The door closes a quadcopter's battery bay from below and carries its camera. Datum: centre of the bay's mouth; x to nose, y left, z up; mm.
- Mouth 54.3×31.3, roof z 13.8; stops at the tail, y ±8, z 1.1
- Hinge: 1.5 knurled pins through the side walls, x 25, z 1.8, inner ends y ±11.3; opens 90° or more
- Tail wall: latch window 7.8 wide, z 1.7 to 4.4
- Cell, 18 g: 43×25, centre 0.8, 2.2, underside z 2.6
- Camera: four hooks 1 thick, y ±6.2, front faces x 1.9 (4.6 wide) and −14.1 (3 wide), lips 2 forward, undersides z 1.3; enters from below, then slides 2.2 forward. Lug: rear face x −18.3, y −15.3 to −12.5, top z −0.1
- Hard landings: 8 N from the camera
- Latch and camera release by finger, under 6 N
- 100,000 a year

Two springs are needed and no loose parts are wanted, so both are moulded into the door. ABS bends far enough for that.

The latch is an upright U at the tail, 11 mm wide. Both legs bend, which nearly doubles the spring's length under the 13.8 mm roof. A 1 mm barb catches the window, and a tab below the door frees it.

The camera's hooks enter four windows, the front pair wider so that it fits one way only. Behind its lug drops a tooth on a tongue about 22 mm long and 1.85 mm thick. Lifting the tooth by 1 mm takes 3 to 4 N at its button, with up to about 30 MPa at the root.

The plate is 1.1 mm thick, with ribs 1.5 mm high that bring the cell to its height. The pins press into 1.48 mm bores formed by two slides, and gaps behind them let the pins be pushed out.

The part in CadQuery (millimetres):

```python
"""Battery door. Its origin lies 20.5 above the centre of the bay's mouth."""

import math
import cadquery as cq

WALL = 1.0
BAY_L = 54
BAY_W = 31
BAY_R = 0.5
MOUTH = -20.5
CELL_Z = -17.9
DOOR_T = 1.1
DOOR_GAP = 0.25
DOOR_RIB = 1.5
DOOR_RIBS = ((-9.7, -4.5, 21.5), (-2.6, -21, 25), (2.6, -21, 25), (12, -24, 25))  # left, from, to
HINGE_X = 25
HINGE_R = 1.8
PIN_D = 1.5
PIN_GRIP = 0.02
KNUCKLE_Y = BAY_W / 2 - 4.5
PIN_WINDOW = 4
HINGE_Z = MOUTH + HINGE_R
LATCH_W = 11
LATCH_BEND = (-24, -10.2)
LATCH_GAP = 1.4
LATCH_ROOT = -23.2
LATCH_TAB = -23
BARB, BARB_W, BARB_Z = 1, 7, -18.5
LATCH_T = 1.5
LATCH_TIP = 1.05
CAMERA_SET = -2.5  # its origin on the door
HOOKS, HOOK_Y = ((4.5, 4.6), (-11.5, 3)), 6.2  # forward, width: the wide pair enters the front windows only
HOOK_SLIDE = 2.2
CATCH_ROOT = -5
CATCH_X = -18.45
CATCH_W = 4.75
CATCH_T = 1.85
CATCH_H = 1.1
CATCH_Y = (CATCH_W + DOOR_GAP - BAY_W) / 2
TOOTH_W, BUTTON_X, BUTTON_D, BUTTON_H = 3, -24.3, 4.4, 2.6


def flare(root, tip, draft):
    return 2 * abs(tip - root) * math.tan(math.radians(draft))


def post(d, root, tip, draft):
    """A round boss or cored hole along z: d across at its tip, wider toward its root."""
    return cq.Workplane(
        obj=cq.Solid.makeCone(
            (d + flare(root, tip, draft)) / 2,
            d / 2,
            abs(tip - root),
            cq.Vector(0, 0, root),
            cq.Vector(0, 0, tip - root),
        )
    )


def pad(length, width, root, tip, draft=0):
    """A rib or pad along z: length by width at its tip, wider toward its root."""
    more = flare(root, tip, draft)
    return (
        cq.Workplane("XY", origin=(0, 0, root))
        .rect(length + more, width + more)
        .extrude(tip - root, taper=draft)
    )


def latch_line(offset):
    """The sprung U of the door, from its root to its finger tab: its inner face (0) or its outer face (1)."""
    (x, z), r, face = LATCH_BEND, LATCH_GAP / 2 + offset * LATCH_T, -BAY_L / 2 + 0.1 + (1 - offset) * LATCH_TIP
    return (LATCH_ROOT + offset * LATCH_T, MOUTH), (x + r, z), (x, z + r), (x - r, z), (face, BARB_Z + 2 * offset), (face + 0.05 * (2 * offset - 1), LATCH_TAB)


def pin_windows():
    """Gaps in the door's hinge, from which its pins are pushed out."""
    return (
        cq.Workplane("XY", origin=(HINGE_X, 0, MOUTH + DOOR_T))
        .rarray(1, 2 * KNUCKLE_Y - PIN_WINDOW, 1, 2)
        .rect(3 * HINGE_R, PIN_WINDOW)
        .extrude(2 * HINGE_R)
    )


tail, width, inner, outer = -BAY_L / 2 + DOOR_GAP, BAY_W - DOOR_GAP, latch_line(0), latch_line(1)
face = outer[4][0]

door = (
    cq.Workplane("XY", origin=(tail, 0, MOUTH))
    .box(HINGE_X - tail, width, DOOR_T, centered=(False, True, False))
    .edges("|Z")
    .edges("<X")
    .fillet(BAY_R)
)
door = door.cut(pad(6, LATCH_W + 2, MOUTH, MOUTH + DOOR_T).translate((LATCH_ROOT - 3, 0, 0)))
hook_l = WALL + HOOK_SLIDE + 0.2
for x, hook_w in HOOKS:
    for y in (HOOK_Y, -HOOK_Y):
        window = pad(hook_l, hook_w + 0.4, MOUTH, MOUTH + DOOR_T)
        door = door.cut(window.translate((CAMERA_SET + x - hook_l / 2, y, 0)))
# the slot that frees the tongue of the camera's catch
door = door.cut(
    cq.Workplane("XY", origin=(CATCH_ROOT - BAY_L / 2, CATCH_Y + (CATCH_W + WALL) / 2, MOUTH))
    .slot2D(BAY_L, WALL)
    .extrude(DOOR_T)
)

# the tongue is thicker than the door: 3 N lift it
door = door.union(
    pad(CATCH_ROOT + 2 - tail - BAY_R, CATCH_W - 0.3, MOUTH + DOOR_T, MOUTH + CATCH_T)
    .translate(((tail + BAY_R + CATCH_ROOT + 2) / 2, CATCH_Y, 0))
)
# its tooth springs down behind the camera's lug
door = door.union(
    pad(CATCH_X - BUTTON_X, TOOTH_W - 0.2, MOUTH, MOUTH - CATCH_H)
    .translate(((CATCH_X + BUTTON_X) / 2, (TOOTH_W - width) / 2 + 0.1, 0))
)
# and its button lifts it
door = door.union(post(BUTTON_D, MOUTH, MOUTH - BUTTON_H, 1).translate((BUTTON_X, CATCH_Y, 0)))
door = door.cut(
    post(BUTTON_D - 2 * DOOR_T, MOUTH + CATCH_T, MOUTH - BUTTON_H + DOOR_T, 1)
    .translate((BUTTON_X, CATCH_Y, 0))
)

for y, start, end in DOOR_RIBS:
    rib = pad(end - start, DOOR_RIB, MOUTH + DOOR_T, CELL_Z, draft=1)
    door = door.union(rib.translate(((start + end) / 2, y, 0)))

door = door.union(pad(HINGE_R, width, MOUTH, HINGE_Z).translate((HINGE_X - HINGE_R / 2, 0, 0)))
door = door.union(
    cq.Workplane("XZ", origin=(HINGE_X, 0, HINGE_Z)).circle(HINGE_R).extrude(width / 2, both=True)
)
for side in (1, -1):
    door = door.cut(
        cq.Workplane("XZ", origin=(HINGE_X, side * width / 2, HINGE_Z))
        .circle((PIN_D - PIN_GRIP) / 2)
        .extrude(side * (width / 2 - KNUCKLE_Y))
    )
door = door.cut(pin_windows())

latch = (
    cq.Workplane("XZ")
    .moveTo(*inner[1])
    .lineTo(*inner[0])
    .lineTo(*outer[0])
    .lineTo(*outer[1])
    .threePointArc(outer[2], outer[3])
    .lineTo(*outer[4])
    .lineTo(face, BARB_Z)
    .lineTo(*outer[5])
    .lineTo(*inner[5])
    .lineTo(*inner[4])
    .lineTo(*inner[3])
    .threePointArc(inner[2], inner[1])
    .close()
    .extrude(LATCH_W / 2, both=True)
)
barb = (
    cq.Workplane("XZ")
    .polyline([outer[4], (face - BARB, BARB_Z + 0.4), (face - BARB, BARB_Z), (face, BARB_Z)])
    .close()
    .extrude(BARB_W / 2, both=True)
)

result = door.union(latch).union(barb)
```
